Both ends of an open toothed belt, HTD 5M and 30 mm wide, meet on a carriage, and this piece holds them against a pull of up to about 840 N each. It lies in a trough 51 mm wide whose floor has M5 threads at ±10 and ±30 mm along the belt and ±20.5 across; the belt's face between its teeth runs 5.9 mm above that floor. Two pressure plates, 35 mm long and centred at ±20, press on the belt's back with the same screws, and 600 sets go out a year.

The teeth should carry the pull and the screws should only press, so the clamp is a toothed rack: 15 grooves at 5 mm pitch, 3.2 wide and 2.2 deep. Seven lie under each pressure plate, so each tooth takes 840 / 7 = 120 N.

I mill it from 6061-T6 flat bar, 75 × 50 mm, with 0.5 mm to spare on each side of the trough. A thickness of 5.9 mm holds the belt at its running height, so it does not bend on its way into the clamp. Under the grooves 3.7 mm remain, backed by the trough's floor.

The grooves end in the cutter's own round, beyond the belt's edges, and stop about 1 mm short of the 5.5 mm screw holes. One subprogram cuts them all.

The part in CadQuery (millimetres):

```python
"""Belt clamp."""

import cadquery as cq

CLEAR = {3: 3.4, 4: 4.5, 5: 5.5, 6: 6.6, 8: 9}
TOOTH_PITCH = 5
GROOVE_DEPTH = 2.2
MAIN_BELT_W = 30
CLAMP_L, CLAMP_W, CLAMP_T, CLAMP_X, CLAMP_SCREWS, CLAMP_GROOVE = 75, 50, 5.9, 20, (10, 20.5), 3.2


def both(points):
    """The points and their mirror images about the second axis."""
    return [(s * a, b) for a, b in points for s in (1, -1)]


def four(a, b):
    return both([(a, b), (a, -b)])


CLAMP_SPOTS = [(s * CLAMP_X + a, b) for s in (1, -1) for a, b in four(*CLAMP_SCREWS)]
CLAMP_GROOVES = [k * TOOTH_PITCH for k in range(-7, 8)]

clamp = (
    cq.Workplane("XY")
    .box(CLAMP_L, CLAMP_W, CLAMP_T, centered=(True, True, False))
    .edges("|Z")
    .fillet(1)
    .faces(">Z")
    .workplane(origin=(0, 0, CLAMP_T))
    .pushPoints([(x, 0) for x in CLAMP_GROOVES])
    .slot2D(MAIN_BELT_W + 0.4 + CLAMP_GROOVE, CLAMP_GROOVE, 90)
    .cutBlind(-GROOVE_DEPTH)
    .faces(">Z")
    .workplane(origin=(0, 0, CLAMP_T))
    .pushPoints(CLAMP_SPOTS)
    .hole(CLEAR[5])
)

result = clamp
```
